- One of a pair that carries a machine's upper slide over the fixed cover of its lower slide.
- Datum: top face of the lower carriage, which is 276 mm long and reaches 250 mm each side of the centre line.
- The cover's side stands 215 mm from the centre line. Its screw heads reach 35.7 mm above the datum.
- M8 screws come down from the upper plate into the carriage at 0 and ±75 mm along its length.
- On one of the two sides, 6 mm dowels at ±112 mm pass from carriage to upper plate. They keep the two slides square to each other.
- Load on the pair: about 100 kg, plus 250 N of downward push.
- 40 a year.

The free strip between cover and carriage edge is 35 mm wide. A 25 mm bar flush with the edge fills most of it and leaves 10 mm beside the cover. At 38 mm high it lifts the upper plate 2.3 mm clear of the cover's screw heads. I keep it that low because every millimetre here raises the work.

Strength decides nothing: 1.2 kN on two bars of 276 x 25 mm is below 0.1 MPa. A length of 40 x 25 mm aluminium flat bar is enough, sawn, milled to length and to 38 mm high, and anodised. The two bars of a pair are milled side by side, top and bottom, so that they come out equally high. Bar as bought can be off by tenths of a millimetre, which would tilt or bend the upper plate.

Three 9 mm holes let the M8 screws pass right through, so one set of screws clamps plate, bar and carriage together. The two 6 mm holes are reamed through the full height of both bars, which keeps the bars identical. A dowel in them is gripped over 38 mm and locates both neighbours.

The part in FreeCAD (millimetres):

```python
"""Y riser."""

import FreeCAD as App
import Part
from FreeCAD import Vector

UP = Vector(0, 0, 1)
DOWN = Vector(0, 0, -1)


def pm(half, middle=0):
    """The two values that lie half to each side of the middle."""
    return (middle - half, middle + half)


def row(count, pitch, middle=0):
    return tuple(middle + (k - (count - 1) / 2) * pitch for k in range(count))


CLEAR = {3: 3.4, 4: 4.5, 5: 5.5, 6: 6.6, 8: 9, 10: 11, 12: 13.5, 16: 17.5}
LEAD_IN = 0.4
DOWEL_D = 6
RISER_DOWELS = pm(112)
CARRIAGE_L = {"y": 276, "x": 176}
RISER_T = {"y": 25, "x": 15}
RISER_H = {"y": 38, "x": 75}
RISER_SCREWS = {"y": row(3, 75), "x": row(3, 65)}


def block(x, y, z):
    """A box that spans x, y and z."""
    size = [abs(b - a) for a, b in (x, y, z)]
    return Part.makeBox(*size, Vector(min(x), min(y), min(z)))


def drill(shape, points, way, d, depth):
    return shape.cut([Part.makeCylinder(d / 2, depth, p, way) for p in points])


def seat(shape, points, way, d, depth):
    """A fitting bore with a lead-in."""
    shape = drill(shape, points, way, d, depth)
    return shape.cut([Part.makeCone(d / 2 + LEAD_IN, d / 2, LEAD_IN, p, way) for p in points])


bar = block(pm(CARRIAGE_L["y"] / 2), pm(RISER_T["y"] / 2), (0, RISER_H["y"]))
bar = drill(bar, [Vector(x, 0, 0) for x in RISER_SCREWS["y"]], UP, CLEAR[8], RISER_H["y"])
bar = seat(bar, [Vector(x, 0, RISER_H["y"]) for x in RISER_DOWELS], DOWN, DOWEL_D, RISER_H["y"])

result = bar
Part.show(result)
```
